Two motor brackets are clamped above and below the tip of a drone's arm. Beyond the clamp they are free to spread or close as the motors pull. A brace on each side ties them together.

- Fixing points: one M4 thread in each bracket, in one flat plane, 58 apart along the arm and 66 apart in height.
- Load: with one motor at full thrust (325 N) and the other stopped, each side takes at most half, 163 N upright. Along the line between the threads that is 217 N, in pull or push.
- It comes off with a hex key whenever a motor is changed.
- Outdoors, with rain and crop chemicals.
- Quantity: 1,600 a year.

Push decides the thickness, not pull. The threads are 87.9 mm apart, and a strip 10 wide and 2 thick buckles at π² × 70,000 × 6.67 / 87.9² = 596 N, 2.7 times the load. At 1.5 mm that falls to about 250 N, which leaves almost nothing.

In pull, the net section beside a 4.5 mm hole is 11 mm², so the stress is only 20 MPa.

A flat strip with round ends and two holes is a few seconds' work for a laser, and needs no tool of its own. I take 5052-H32, which stands up to weather and spray. The clearance holes take up small differences between the two brackets.

CAD program (CadQuery, mm):

```python
"""Pod brace. Ties the two halves of the mount together."""

import math

import cadquery as cq

CLEAR = {3: 3.4, 4: 4.5, 5: 5.5, 6: 6.6, 8: 9}  # ISO 273 clearance holes
BRACE_EYES, BRACE_W, BRACE_T = [(-42, 33), (16, -33)], 10, 2  # holes, width and thickness; the strip lies flat here, x along the arm and y up

(x0, y0), (x1, y1) = BRACE_EYES
length = math.hypot(x1 - x0, y1 - y0) + BRACE_W
angle = math.degrees(math.atan2(y1 - y0, x1 - x0))

brace = (
    cq.Workplane("XY")
    .pushPoints([((x0 + x1) / 2, (y0 + y1) / 2)])
    .slot2D(length, BRACE_W, angle)
    .pushPoints(BRACE_EYES)
    .circle(CLEAR[4] / 2)
    .extrude(BRACE_T)
)

result = brace
```
